Sixteen cables and hoses, up to 20 mm thick, reach our travelling carriage in an energy chain that glides in a trough. Design the trough's first length, where they come in. The whole trough is 6,570 mm long and the press brake folds 3 m.

The chain is 320 mm wide and 40 mm high. Only its upper run passes through this length, sliding on bars against both side walls, their tops 40 mm above the floor. Over the first 1,000 mm, 5 mm thick ramps replace the bars and climb at 2.3° toward the open end. The lines arrive through the rear wall, side by side over 225 mm, and must stay under the ramps.

Supports stand 570 mm from the open end and 4 m further on. Trough and chain together weigh 28 kg/m. Hall dust, hands reaching in. 24 a year.

Three equal lengths of 2,190 mm fit the press brake, so this one is a plain channel folded from 3.04 mm S235 sheet. Outside it is 334 mm wide, which leaves the chain 4 mm on each side: the walls steer it.

At the open end the ramps have climbed to 83 mm above the underside, and the chain on them reaches 123. Walls of 130 mm still hold it there. They also make the channel stiff: over the 4 m span it sags 1.5 mm at most, as the overhanging ends lift its middle.

The port in the rear wall is 250 x 44 mm with 10 mm corners, and starts 20 mm from the open end. Its top edge is 62 mm up. At the port's inner end the ramp's underside is at about 67 mm, so the lines pass below it, with room for a rubber edge. Near the open end the wall carries almost no bending, so the hole costs little. The ends and top edges are broken 0.3 mm for hands.

CAD program (build123d, mm):

```python
"""Entry tray."""

from build123d import *

T2 = 1.9
T3 = 3.04
T5 = 4.76
T8 = 7.94
BEND = {T2: 2.4, T3: 3.8, T5: 6, T8: 16}  # inside bend radii
EDGE_BREAK = 0.3  # on the cut edges that a hand meets
X_CHAIN_W = 320
TRAY_L = 2190
TRAY_H = 130
TRAY_W = X_CHAIN_W + 14  # its walls guide the chain with 4 mm a side
TRAY_PORT, TRAY_PORT_AT = (250, 44, 10), (145, 40)  # the cables come in under the ramps


def corners(across, along):
    return [(across[0], along[0]), (across[1], along[0]), (across[1], along[1]), (across[0], along[1])]


def outline(points, radius=0, mode=Mode.ADD):
    """A polygon with rounded corners in the sketch at hand."""
    face = Face(Wire.make_polygon(points))
    add(face.fillet_2d(radius, face.vertices()) if radius else face, mode=mode)


def break_edges(faces):
    """Chamfers all round these faces of the part at hand."""
    chamfer(faces.edges(), EDGE_BREAK)


def folded(length, width, legs, t, broken=False):
    """Sheet along x with its underside at z = 0, folded up at y = 0 and y = width; a leg of 0 stays unfolded."""
    inner, outer = BEND[t], BEND[t] + t
    y0, y1, top = 0 if legs[0] else -2 * outer, width, max(legs)
    with BuildPart() as part:
        with BuildSketch(Plane.YZ):
            outline(corners((y0, y1), (0, top + 2 * outer)), outer)
            outline(corners((y0 + t, y1 - t), (t, top + 2 * outer - t)), inner, Mode.SUBTRACT)
            outline(corners((0, width), (0, top)), mode=Mode.INTERSECT)
            if 0 < legs[0] < top:
                outline(corners((0, t), (legs[0], top)), mode=Mode.SUBTRACT)
        extrude(amount=length)
        if broken:
            unfolded = [] if legs[0] else part.faces().group_by(Axis.Y)[0]
            break_edges(part.faces().filter_by(Plane.YZ) + part.faces().filter_by(Plane.XY).filter_by_position(Axis.Z, outer, top + t) + unfolded)
    return part.part


with BuildPart() as part:
    add(folded(TRAY_L, TRAY_W, (TRAY_H, TRAY_H), T3, broken=True))
    with BuildSketch(Plane.XZ.offset(-TRAY_W)):
        with Locations(TRAY_PORT_AT):
            RectangleRounded(*TRAY_PORT)
    extrude(amount=T3, mode=Mode.SUBTRACT)

result = part.part
```
